The rear cover of a tail-heavy drone has to be light and hold two 40 x 40 x 10 mm fans, a 22 mm square video transmitter and its antenna socket. Coordinates run from the craft's centre on the floor, x rearward. It slides forward over frame plates between z = 125 and 141 mm and a deck topped at z = 173, and meets the nose at x = 0. M3 threads wait in the lower plate at (93, ±11), and 6.4 mm pins come down to the deck at (74, ±32). The pins belong to a battery tray that closes the top as far as x = 79, its lower edge sloping from z = 195 at x = 0 to z = 186. The rear arms leave each side ahead of x = 84, between z = 128 and 138. The fans blow sideways, centred at x = 101, z = 158. The antenna leaves at (137, 0, 127), pointing down and 30 degrees rearward. Four 5 mm lead sleeves enter each side between x = 0 and 50, below z = 145. The battery's underside passes over at z = 213 for x = 79, falling to 207.5 at x = 109, and blades sweep 114 mm round (140, ±163). Make 20 a year.

Weight behind the rotors has to be balanced, so I hold the general wall to 1.6 mm. PA12 sintered in one piece allows that, with the fan seats and fences built in. The loose powder comes out through the open front after the build.

Each fan slides in from the open front and sits against a flat 5 mm wall with a 37.4 mm opening. A ledge below and a stop behind locate it, so one M3 screw per fan is enough. I cut the opening right through the flank, to y = ±45. If it stopped at y = ±32.5, solid material would cover it outside the flank's recess, and only about 580 of its 1,100 mm² would lead to the open air.

Two bosses underneath bear on the lower plate and take the M3 screws. Two 3 mm lugs reach over the deck with 0.6 mm to spare, and their 6.9 mm holes take the pins. Each side is notched at the waist for the lead sleeves.

On the floor, a 2 mm fence open to the front receives the transmitter. A flat seat tilted 30 degrees lets the antenna socket's nut bear squarely. The flanks stay about 12 mm from the blades.

The part in build123d (millimetres):

```python
"""Tail shell."""

import functools
import math
from build123d import *

def sin(a): return math.sin(math.radians(a))


def cos(a): return math.cos(math.radians(a))


def tan(a): return math.tan(math.radians(a))


LOW = (Align.CENTER, Align.CENTER, Align.MIN)
HIGH = (Align.CENTER, Align.CENTER, Align.MAX)
SIDES = (-1, 1)  # left, right
PRINTED_M3 = 3.6
ARM_Z = 128
ARM_T = 10
PLATE_T = 3
TOP_T = 2
STANDOFF_L = 30
BOTTOM_Z, MIDDLE_Z = ARM_Z - PLATE_T, ARM_Z + ARM_T
FLOOR_Z = MIDDLE_Z + PLATE_T
TOP_Z = FLOOR_Z + STANDOFF_L
UPPER_Z = TOP_Z + TOP_T


def both(points):
    """Each point on the left and on the right."""
    return [(p[0], s * p[1], *p[2:]) for p in points for s in SIDES]


TRAY_NUTS = both([(74, 32)])
TAIL_SCREWS = both([(93, 11)])
WALL, GAP = 2, 0.3
TAIL_WALL = 1.6  # a light tail brings the centre of mass forward
SLIDE_PLAY = 0.6  # a shell's height is set by the bottom plate alone, and it clears the other plates by this
BATTERY_X = 41
DECK_Z = 217.5
DECK_SLOPE = 10
SEAM_Z = 195
SEAM_DROP = 9
TRAY_FRONT = -27
TRAY_REAR = 79
TAIL_FRONT = 84
TAIL_FLOOR = 122.6
SKIRT_Z = FLOOR_Z + SLIDE_PLAY


def deck(x, w, down=0): return (x, w, DECK_Z - (x - BATTERY_X) * tan(DECK_SLOPE) - down)


def seam(x, w, up=0): return (x, w, SEAM_Z - x * SEAM_DROP / TRAY_REAR + up)


FLANK = [(-10, 39.5, 130), (-10, 40.5, 183), seam(-10, 39, 1), (84, 36, 200), (84, 42, 179), (134, 31, 193), (132, 37, 177), (80, 42, 157), (80, 40, 138),
         (145, 30, 132), (140, 32, 142), (122, 34, 129), (129, 29, TAIL_FLOOR), (80, 32, TAIL_FLOOR), (152, 32, 169)]
RUMP = [deck(70, 33), deck(112, 32), (137, 30, 199), (70, 38, 205), (138, 33, 196), (70, 39, 172), (132, 36, 172), (150, 31, 170), (144, 28, 160), (70, 36, 160)]
RELIEF = 0.6
VIDEO_AT, VIDEO, FENCE = (113, 0, 125.5), 22, (1.5, 2)  # the video transmitter in the tail; wall and height of the fence round a module
CABLE_NOTCH = [(-3, 135), (-3, 143), (18, 156), (40, 156), (52, 135)]
FLANK_FIELD = [(40, 172), (54, 163), (60, 152), (67, 148), (78, 149), (77, 159), (126, 177), (80, 181), (70, 179), (62, 184), (40, 186)]  # sunk field above the fan's cheek
SCOOP, SCOOP_FLARE = (60, 166, 16, 20, 39), 8  # x, z, length, height, half width at its floor
FAN_X = 101
FAN_Z = 158
FAN_Y = 26
FAN_S = 40
FAN_P = 32
FAN_BORE = 37.4
FAN_RECESS, FAN_WALL = [(93, 161), (124, 173), (121, 138), (97, 137)], 5
LUG_L = 11
LUG_IN = 5.1
LUG_HOLE = 6.9
LEAD_IN = 0.6
LUG_T = 3
STUB = Plane((137, 0, 127.3), x_dir=(0, 1, 0), z_dir=(sin(30), 0, -cos(30)))  # the video antenna leaves the tail here


def core(corners, inset, mirrored=True):
    """The faceted body through these corners and their mirror images, with every facet set in."""
    with BuildPart() as body:
        ConvexPolyhedron(both(corners) if mirrored else corners)
        for plane in [Plane(facet).offset(-inset) for facet in body.faces()]:
            split(bisect_by=plane, keep=Keep.BOTTOM)
    return body.part


def skin(corners, radius=WALL, mirrored=True):
    """The same body at full size, with rounded edges."""
    with BuildPart() as body:
        add(core(corners, radius, mirrored))
        offset(amount=radius, kind=Kind.ARC)
    return body.part


def slab(x0, x1, y0, y1, z0, z1, mode=Mode.ADD):
    with BuildPart() as block:
        with Locations(((x0 + x1) / 2, (y0 + y1) / 2, (z0 + z1) / 2)):
            Box(abs(x1 - x0), abs(y1 - y0), abs(z1 - z0))
    return block.part


def rounded(points, radius):
    with BuildSketch() as shape:
        Polygon(*points, align=None)
        fillet(shape.vertices(), radius)
    return shape.sketch


def across(shape, y0, y1):
    """A side view's shape (x, z) drawn out from y0 to y1, on the left and on the right."""
    with BuildPart() as prisms:
        for s in SIDES:
            with BuildSketch(Plane.XZ.offset(-s * y0)):
                add(shape)
            extrude(amount=y1 - y0, dir=(0, s, 0))
    return prisms.part


def side_window(x, z, length, height, radius):
    with BuildSketch() as shape:
        with Locations((x, z)):
            RectangleRounded(length, height, radius)
    return shape.sketch


def sunk(points, *bodies, depth=RELIEF):
    """What is taken from both sides of these bodies to sink a facet of this outline."""
    with BuildPart() as layer:
        add(across(rounded(points, 0.3), 20, 55))
        for body in bodies:
            add(core(body, depth), mode=Mode.SUBTRACT)
    return layer.part


def module_seat(place, side, depth, entry=0):
    """A level pad whose fence sets a taped module's place and heading; it is open toward +x or -x where the module slides in."""
    wall, height = FENCE
    with BuildPart() as seat:
        with Locations(Location(place) * Pos(0, 0, height)):
            Box(side + 2 * (GAP + wall), side + 2 * (GAP + wall), depth + height, align=HIGH)
            with Locations((0, 0, 0), (entry * side / 2, 0, 0)):
                Box(side + 2 * GAP, side + 2 * GAP, height, align=HIGH, mode=Mode.SUBTRACT)
    return seat.part


def at_height(points, z):
    return [(x, y, z) for x, y in points]


def facing(point, way):
    """A place whose z points this way: for a screw, from its seat toward its head."""
    return Plane(origin=point, z_dir=way).location


def lugs(points, body):
    """Tabs that grow from this body's wall and slide over the top plate, with a ramp at each end, for the spigots of the tray's posts."""
    (x, y), low = points[-1], UPPER_Z + SLIDE_PLAY
    with BuildSketch() as side:
        with Locations((x, low + LUG_T / 2)):
            Rectangle(LUG_L, LUG_T)
        chamfer(side.vertices().group_by(Axis.Y)[0], 2 * LEAD_IN)
    with BuildPart() as tabs:
        add(across(side.sketch, y - LUG_IN, 50))
        add(core(body, WALL / 2), mode=Mode.INTERSECT)
        with Locations(*at_height(points, low + LUG_T)):
            CounterSinkHole(LUG_HOLE / 2, (LUG_HOLE + LEAD_IN) / 2, counter_sink_angle=90)
    return tabs.part


def tray_room(grow):
    """All that lies above the sloping seam, ahead of the tail's rump."""
    with BuildPart() as room:
        with BuildSketch(Plane.XZ):
            Polygon((TRAY_FRONT - 5, SEAM_Z), (0, SEAM_Z), seam(TRAY_REAR + grow, 0)[::2], (TRAY_REAR + grow, 250), (TRAY_FRONT - 5, 250), align=None)
        extrude(amount=60, both=True)
    return room.part


@functools.cache
def make_tail_shell():
    with BuildPart() as pads:  # flat seats of the two fans, each with a ledge and a stop
        for s in SIDES:
            add(slab(FAN_X - 21, FAN_X + 26, s * FAN_Y, s * 45, FAN_Z - 23, FAN_Z + 20))
            add(slab(TAIL_FRONT, FAN_X + 26, s * (FAN_Y - 4), s * FAN_Y, FAN_Z - 23, FAN_Z - FAN_S / 2 - GAP))
            add(slab(FAN_X + FAN_S / 2 + GAP, FAN_X + 26, s * (FAN_Y - 4), s * FAN_Y, FAN_Z - 23, FAN_Z + 20))
        add(across(side_window(SCOOP[0], SCOOP[1], SCOOP[2] + 7, SCOOP[3] + 7, 10), SCOOP[4] - 1.8, 45))
        with Locations(*at_height(TAIL_SCREWS, BOTTOM_Z)):  # bosses with a lead-in for the bottom plate
            Cone(6.5, 4.5, 1, align=HIGH)
        add(module_seat(VIDEO_AT, VIDEO, 2, entry=-1))
        add(core(FLANK, WALL / 2), mode=Mode.INTERSECT)
    with BuildPart() as tail:
        for body in (FLANK, RUMP):
            add(skin(body))
        for body in (FLANK, RUMP):
            add(core(body, TAIL_WALL), mode=Mode.SUBTRACT)
        add(pads.part)
        add(tray_room(GAP), mode=Mode.SUBTRACT)
        add(slab(-20, TRAY_REAR + GAP, -36.8, 36.8, 150, 210), mode=Mode.SUBTRACT)  # open under the tray
        add(slab(-20, GAP, -60, 60, 100, 240), mode=Mode.SUBTRACT)  # seam to the nose
        add(slab(-20, TAIL_FRONT, -60, 60, 100, SKIRT_Z), mode=Mode.SUBTRACT)  # clear of the arms
        add(across(rounded(CABLE_NOTCH, 3), 30, 55), mode=Mode.SUBTRACT)
        add(sunk(FLANK_FIELD, FLANK, RUMP), mode=Mode.SUBTRACT)
        for s in SIDES:  # a dish in each flank
            for grow in (0, SCOOP_FLARE):
                with BuildSketch(Plane.XZ.offset(s * (SCOOP[4] + grow / 2))):
                    add(side_window(SCOOP[0], SCOOP[1], SCOOP[2] + grow, SCOOP[3] + grow, 7 + grow / 2))
            loft(ruled=True, mode=Mode.SUBTRACT)
        add(across(rounded(FAN_RECESS, 2), FAN_Y + FAN_WALL, 55), mode=Mode.SUBTRACT)
        add(lugs(TRAY_NUTS, FLANK))
        with Locations(facing((FAN_X, 0, FAN_Z), (0, 1, 0))):
            Cylinder(FAN_BORE / 2, 2 * 45, mode=Mode.SUBTRACT)  # right through both flanks, so that the whole bore is open
        with Locations(*[facing((FAN_X + FAN_P / 2, s * (FAN_Y + FAN_WALL + 10), FAN_Z - FAN_P / 2), (0, s, 0)) for s in SIDES]):
            CounterBoreHole(PRINTED_M3 / 2, 3.1, 10.5, 16)
        with Locations(*at_height(TAIL_SCREWS, BOTTOM_Z + 1)):
            Hole(PRINTED_M3 / 2, 5)
        with Locations(STUB):  # flat seat of the antenna's socket
            Cylinder(6, 3.5, align=HIGH)
            Cylinder(6, 3, align=LOW, mode=Mode.SUBTRACT)
            Cylinder(3.5, 10, mode=Mode.SUBTRACT)
    return tail.part


result = make_tail_shell()
```
